This piece carries a machine table on 6 mm balls along a hardened rail; 50,000 a year, oily, up to 80 °C. From the rail's centre plane (x), mid-length (y) and the piece's underside (z), the table lies at z 40.5, 100 wide, with M10 threads at x ±41, y ±31 and x 0, y ±26, all also taking M8 from below; the centre pair gets press-in plugs, 10.9 across and 3.2 high. The rail's head is 26 wide, top at z 21.5; 13 balls a row run at x ±13.5, z 5.5 and 15.5, touching at 45 degrees, the lower rows taking 62 kN down, and return at x ±25.8. End caps at y ±39.5 need M4 threads at x ±26.5, z 25 and 3 mm pin holes at x ±29.5, z 10.5; each leg holds a ball-keeping bar (dovetail key 1.2 wide, 0.8 high, z 10.5) and a 1 mm sealing strip below (ribs at x ±19.65).

The raceways must be hard while the legs stay tough, so the body is case-hardening steel, forged, milled and broached, then hardened and ground.

- Raceways have a radius of 3.12 mm and fall away by 0.03 mm over the last 8 mm, so balls load gradually.
- Return bores are 6.4 mm, with 5 mm of steel to the nearest screw relief.
- At 62 kN each leg is pushed outward with 31 kN, 24 mm below the middle of the 17.5 mm roof. Across the centre holes that gives 31,000 × 24/(51 × 17.5²/6) = 286 MPa in bending, plus 186 for a central load.
- Reliefs 14 mm wide take M8 heads. The centre ones end at z 27, so a 5 mm low head clears the rail by 0.5 mm.
- The plug seats are 10.5 mm wide and 3.5 mm deep, which sinks the plugs by 0.3 mm.
- Two strips of the top are sunk 0.8 mm, which leaves three lands to grind.

CAD program (CadQuery, mm):

```python
"""Body."""

import cadquery as cq
from math import cos, radians, sin, tan

FIT = 0.1
BED_GAP = 7.5
BALL, CONTACT = 6, 45  # grade G10, chosen in steps of 2 microns over this size to preload the gauged raceways
PASSAGE = 6.4
PASSAGE_MOUTH = 6.8
GROOVE_R, GRIND_STOCK = 0.52 * BALL, 0.2
RUN_IN, RUN_IN_L = 0.03, 8  # each raceway falls away at its ends, so that a ball takes its load gradually
ROW_X, RETURN_X, ROW_Z, ROW_PITCH = 13.5, 25.8, 10.5, 10
ROWS = (ROW_Z - ROW_PITCH / 2, ROW_Z + ROW_PITCH / 2)
TURN_X = (ROW_X + RETURN_X) / 2
SHIFT_X, SHIFT_Z = [(GROOVE_R - BALL / 2) * f(radians(CONTACT)) for f in (cos, sin)]  # a groove's centre from its ball's
RACES = [(ROW_X - SHIFT_X, ROWS[0] - SHIFT_Z), (ROW_X - SHIFT_X, ROWS[1] + SHIFT_Z)]
WIDTH, LENGTH, HEIGHT = 100, 79, 48 - BED_GAP
FLANGE, SLOPE, SIDE_CHAMFER, END_CHAMFER = 13.5, 30, 1.5, 1.2
LEGS = WIDTH - 2 * (HEIGHT - FLANGE) * tan(radians(SLOPE))
STRIP_X, STRIP_W, STRIP_DEPTH = 20, 16, 0.8
BOLT, BOLT_X, BOLT_Y, CENTRE_Y, BOLT_MOUTH = 10, 41, 31, 26, 10.8  # flange block 35 top (DIN 645-1): 82 x 62, the centre pair 52 apart
RELIEF_D, RELIEF_Z, RELIEF_R = 14, 25, 0.5  # takes an ISO 4762 M8 head from below
CENTRE_RELIEF_Z = 27  # takes a DIN 6912 M8 head above the rail
PLUG_SEAT, PLUG_MOUTH, PLUG_DEPTH = 10.5, 11.3, 3.5
CEILING, CEILING_R, WALL_X, LIP_Z = 23, 1, 13.4, 1.5  # rail channel
RETAINER_GROOVE, SEAL_GROOVE = (1.4, 1.1), (2.8, 1.5)  # dovetails: neck and depth
DOVETAIL, DOVETAIL_R = 30, 0.25
SCREW, SCREW_X, SCREW_Z = 4, 26.5, 25
SCREW_DEPTH = 9
SCREW_PILOT = 3.3
PILOT_DEPTH = 11
PIN = 3
PIN_X = 29.5
PIN_DEPTH = 5
SEAL_T = 1
SEAL_X = (14, 22.5)
SIDES = (1, -1)
ENDS = [cq.Plane(origin=(0, -side * LENGTH / 2, 0), xDir=(side, 0, 0), normal=(0, -side, 0)) for side in SIDES]


def pair(x, *rest):
    return [(side * x, *rest) for side in SIDES]


def both_sides(half):
    """A closed outline from its right half, given from bottom to top."""
    return [*half, *[(-x, y) for x, y in reversed(half)], half[0]]


BODY_OUTLINE = both_sides([(LEGS / 2, 0), (WIDTH / 2, HEIGHT - FLANGE), (WIDTH / 2, HEIGHT - SIDE_CHAMFER), (WIDTH / 2 - SIDE_CHAMFER, HEIGHT)])


def dovetail(neck, depth):
    """A round-cornered groove that opens on y = 0."""
    half = neck / 2
    return (
        cq.Sketch()
        .polygon(both_sides([(half, 0), (half + depth * tan(radians(DOVETAIL)), depth)]))
        .vertices(">Y")
        .fillet(DOVETAIL_R)
        .reset()
    )


def channel_section():
    """The body's rail channel, with seal rebates, dovetails, and the raceways before grinding."""
    rebate = SEAL_X[1] + FIT
    return (
        cq.Sketch()
        .polygon(both_sides([(rebate, 0), (rebate, SEAL_T), (WALL_X + LIP_Z - SEAL_T, SEAL_T), (WALL_X, LIP_Z), (WALL_X, CEILING)]))
        .vertices(">Y")
        .fillet(CEILING_R)
        .reset()
        .push([cq.Location((side * WALL_X, ROW_Z, 0), (0, 0, -side * 90)) for side in SIDES])
        .face(dovetail(*RETAINER_GROOVE))
        .reset()
        .push(pair(TURN_X, SEAL_T))
        .face(dovetail(*SEAL_GROOVE))
        .reset()
        .push([*pair(*RACES[0]), *pair(*RACES[1])])
        .circle(GROOVE_R - GRIND_STOCK)
        .reset()
        .clean()
    )


def raceway():
    """One ground groove about the y axis, with a run-in at each end."""
    end, straight = LENGTH / 2, LENGTH / 2 - RUN_IN_L
    return (
        cq.Workplane("XY")
        .polyline([
            (0, -end),
            (-GROOVE_R - RUN_IN, -end),
            (-GROOVE_R, -straight),
            (-GROOVE_R, straight),
            (-GROOVE_R - RUN_IN, end),
            (0, end),
        ])
        .close()
        .revolve(360, (0, 0, 0), (0, 1, 0))
    )


def along_body():
    """A workplane on the far end, to extrude over the whole length."""
    return cq.Workplane("XZ", origin=(0, LENGTH / 2, 0))


body = (
    along_body()
    .polyline(BODY_OUTLINE[:-1])
    .close()
    .extrude(LENGTH)
    .faces("|Y")
    .edges("not <Z")
    .chamfer(END_CHAMFER)
)

strips = cq.Sketch().push(pair(STRIP_X, HEIGHT - STRIP_DEPTH / 2)).trapezoid(STRIP_W, STRIP_DEPTH, 45, angle=180).reset()
body = body.cut(along_body().placeSketch(channel_section()).extrude(LENGTH))
body = body.cut(along_body().placeSketch(strips).extrude(LENGTH))

for x, z in RACES:
    groove = raceway().translate((x, 0, z))
    body = body.cut(groove).cut(groove.rotate((0, 0, 0), (0, 0, 1), 180))

centre_bolts = [(0, side * CENTRE_Y) for side in SIDES]
body = (
    body.copyWorkplane(cq.Workplane("XY", origin=(0, 0, HEIGHT)))
    .rarray(2 * BOLT_X, 2 * BOLT_Y, 2, 2)
    .cskHole(BOLT, BOLT_MOUTH, 90)
    .pushPoints(centre_bolts)
    .hole(BOLT)
    .pushPoints(centre_bolts)
    .cskHole(PLUG_SEAT, PLUG_MOUTH, 90, PLUG_DEPTH)
)

reliefs = (
    cq.Workplane("XY")
    .rarray(2 * BOLT_X, 2 * BOLT_Y, 2, 2)
    .circle(RELIEF_D / 2)
    .extrude(RELIEF_Z)
    .faces(">Z")
    .edges()
    .fillet(RELIEF_R)
)
centre_reliefs = (
    cq.Workplane("XY")
    .pushPoints(centre_bolts)
    .circle(RELIEF_D / 2)
    .extrude(CENTRE_RELIEF_Z)
    .faces(">Z")
    .edges()
    .fillet(RELIEF_R)
)
body = body.cut(reliefs).cut(centre_reliefs)

for end in ENDS:
    body = (
        body.copyWorkplane(cq.Workplane(end))
        .pushPoints(pair(SCREW_X, SCREW_Z))
        .cboreHole(SCREW_PILOT, SCREW, SCREW_DEPTH, PILOT_DEPTH)
        .pushPoints(pair(PIN_X, ROW_Z))
        .hole(PIN, PIN_DEPTH)
        .pushPoints([*pair(RETURN_X, ROWS[0]), *pair(RETURN_X, ROWS[1])])
        .cskHole(PASSAGE, PASSAGE_MOUTH, 90)
        .pushPoints([*pair(*RACES[0]), *pair(*RACES[1])])
        .cskHole(BALL, PASSAGE_MOUTH, 90, 1)
    )

result = body
```
